- Left and front walls of a travelling control box, 264 mm high.
- Datum: top of the carriage. Outer faces at x −125 (left), x 195 (right) and y −338 (front); the back is at y 66.
- A separate right-hand panel starts at y −322 and joins these walls.
- Two 120 mm fans behind the front, centred at x −47 and 115, z 169, with M4 holes on a 105 mm square.
- The floor's front flange has M4 nuts at x −74 and 144, z 11.
- An energy chain, 85 wide, enters through the left wall, centred on y −219, between z 2 and 32.
- Air must leave through the left wall; fingers must stay out. A spare 28 mm cable entry is wanted near the top.
- Oil mist, constant acceleration. 300 yearly.

Two walls and a corner come from one blank of 2 mm DC01, cut by laser with all its openings and then bent. That saves a seam at the front.

The sheet turns the right-hand corner but stops after 16 mm. A full side, 404 mm deep and only 320 mm from the left wall, would foul the brake's upper tool. The short return is bent first and gives the right-hand panel a straight edge for its seam.

Each fan has four rings of slots 4.5 mm wide, joined by 8 mm bridges. A finger does not fit through them. The left wall has six rows of 3.5 mm slots, 30 in all, with about 5,500 mm² of opening. Rows of 40 and 72 mm slots alternate, so the strips between them are staggered.

The chain's opening is 98 mm wide and reaches z 42, leaving 6.5 mm at each side and 10 mm above. The spare entry is a knockout held by four 2 mm bridges, centred at y −140, z 227. Nearer the front corner, at y −281, z 235, the controller would stand only 7 mm behind it, and a cable gland's nut, 40 mm across its corners, would overlap the lid's lip, inside the wall from z 249 up, by 6 mm. Where it is, that nut passes beside the controller with 7 mm to spare, and clears the lip by 2 mm and the top row of slots by almost 3 mm.

CAD program (build123d, mm):

```python
"""Box walls."""

from collections import namedtuple
from build123d import *

X, Y, Z = Vector(1, 0, 0), Vector(0, 1, 0), Vector(0, 0, 1)
BOTH = (-1, 1)
CUT = Mode.SUBTRACT
Thread = namedtuple("Thread", "pitch clear sink head key")
M = {3: Thread(0.5, 3.4, 6.5, 5.5, 2.5), 4: Thread(0.7, 4.5, 8.5, 7, 3), 5: Thread(0.8, 5.5, 9.5, 8.5, 4), 6: Thread(1, 6.6, 11, 10, 5),
     8: Thread(1.25, 9, 15, 13, 6), 10: Thread(1.5, 11, 18, 16, 8), 12: Thread(1.75, 13.5, 20, 18, 10), 16: Thread(2, 17.5, 26, 24, 14),
     20: Thread(2.5, 22, 33, 30, 17)}
SHEET = 2  # covers, boxes and trays; also their inside bend radius
BOX_X = (-125, 195)
BOX_Y = (-338, 66)
BOX_H = 264
BOX_RETURN = 16
FANS = (-47, 115)
FAN_Z = 169
FAN_SCREW = 52.5
GRILLE_R, GRILLE_W, GRILLE_BRIDGE = (27, 37, 47, 57), 4.5, 8
VENT_Z, VENT_W = [100 + 20.5 * row for row in range(6)], 3.5
VENT_FIELDS, VENT_LONG, VENT_SHORT = (-228, -28), (72, 90), (40, 61)  # middles; length and pitch of the slots
KNOCKOUT, KNOCKOUT_D = (-140, 227), 28  # a gland's nut clears the controller, the lid's lip and the slots here
CHAIN_DOOR_W, CHAIN_DOOR_H = 98, 42
FLOOR_FRONT_SCREWS = [(35 + 109 * s, 11) for s in BOTH]
TRAVERSE_CHAIN_Y = -219


def about(size, middle=0):
    return middle - size / 2, middle + size / 2


def facing(points, way):
    return [Plane(origin=point, z_dir=way).location for point in points]


def boss(points, way, d, length, mode=Mode.ADD):
    with Locations(*facing(points, way)):
        Cylinder(d / 2, length, align=(Align.CENTER, Align.CENTER, Align.MIN), mode=mode)


def drill(points, way, d, depth):
    """Holes into a face that looks along way."""
    boss(points, -way, d, depth, CUT)


def clear(points, way, size, depth, sink=0):
    """Clearance holes, counterbored by sink."""
    drill(points, way, M[size].clear, depth)
    if sink:
        drill(points, way, M[size].sink, sink)


def outline(corners):
    """A sketch from corners (u, v) or (u, v, radius)."""
    if sum(a[0] * b[1] - a[1] * b[0] for a, b in zip(corners, corners[1:] + corners[:1])) < 0:
        corners = corners[::-1]
    with BuildSketch() as sketch:
        Polygon(*[corner[:2] for corner in corners], align=None)
        for u, v, radius in [corner for corner in corners if len(corner) == 3]:
            fillet(sketch.vertices().sort_by_distance((u, v, 0))[0], radius)
    return sketch.sketch


def oblong(u, v, radius=0):
    return [(a, b, radius)[:3 if radius else 2] for a, b in ((u[0], v[0]), (u[1], v[0]), (u[1], v[1]), (u[0], v[1]))]


def slots(places, length, width, angle=0):
    with BuildSketch() as sketch:
        with Locations(*places):
            SlotOverall(length, width, rotation=angle)
    return sketch.sketch


def prism(axis, ends, shape, mode=Mode.ADD):
    """Extrudes corners or a sketch along an axis. The sketch's axes are y, z along "x"; x, z along "y"; x, y along "z"."""
    sketch, low = outline(shape) if isinstance(shape, list) else shape, min(ends)
    plane, way = {"x": (Plane.YZ.offset(low), X), "y": (Plane.XZ.offset(-low), Y), "z": (Plane.XY.offset(low), Z)}[axis]
    extrude(sketch.moved(plane.location), max(ends) - low, dir=way, mode=mode)


def folded(line, thickness=SHEET, radius=None):
    """Section of a bent sheet: line is its outside and turns left at each bend, radius the inside radius."""
    radius, points = radius or thickness, [Vector(*point) for point in line]
    left = [Z.cross((b - a).normalized()) for a, b in zip(points, points[1:])]
    inner = [p + (a + b) * (thickness / (1 + a.dot(b))) for p, a, b in zip(points, left[:1] + left, left + left[-1:])]
    bend = lambda row, r: [(p.X, p.Y, r) if 0 < k < len(row) - 1 else (p.X, p.Y) for k, p in enumerate(row)]
    return bend(points, radius + thickness) + bend(inner, radius)[::-1]


def ring_slots(radii, width, bridge, angle=45):
    """Rings cut into four arcs by two crossing bridges."""
    with BuildSketch() as sketch:
        for radius in sorted(radii, reverse=True):
            Circle(radius + width / 2)
            Circle(radius - width / 2, mode=CUT)
        for turn in (angle, angle + 90):
            Rectangle(3 * max(radii), bridge, rotation=turn, mode=CUT)
    return sketch.sketch


def fan_screws(x, y):
    return [(x + a * FAN_SCREW, y, FAN_Z + b * FAN_SCREW) for a in BOTH for b in BOTH]


def vents():
    for (length, pitch), steps, rows in ((VENT_SHORT, (-1, 0, 1), VENT_Z[0::2]), (VENT_LONG, (-0.5, 0.5), VENT_Z[1::2])):
        prism("x", BOX_X, slots([(y + k * pitch, z) for y in VENT_FIELDS for k in steps for z in rows], length, VENT_W), CUT)


(left, right), (front, back) = BOX_X, BOX_Y
with BuildPart() as walls:
    prism("z", (0, BOX_H), folded([(left, back), (left, front), (right, front), (right, front + BOX_RETURN)]))
    for x in FANS:
        prism("y", (front, front + SHEET), ring_slots(GRILLE_R, GRILLE_W, GRILLE_BRIDGE).moved(Pos(x, FAN_Z)), CUT)
        clear(fan_screws(x, front), -Y, 4, SHEET)
    clear([(x, front, z) for x, z in FLOOR_FRONT_SCREWS], -Y, 4, SHEET)
    vents()
    prism("x", (left, left + SHEET), ring_slots([KNOCKOUT_D / 2 - 1], 2, 2).moved(Pos(*KNOCKOUT)), CUT)
    prism("x", (left, left + SHEET), oblong(about(CHAIN_DOOR_W, TRAVERSE_CHAIN_Y), (-10, CHAIN_DOOR_H), 3), CUT)

result = walls.part
```
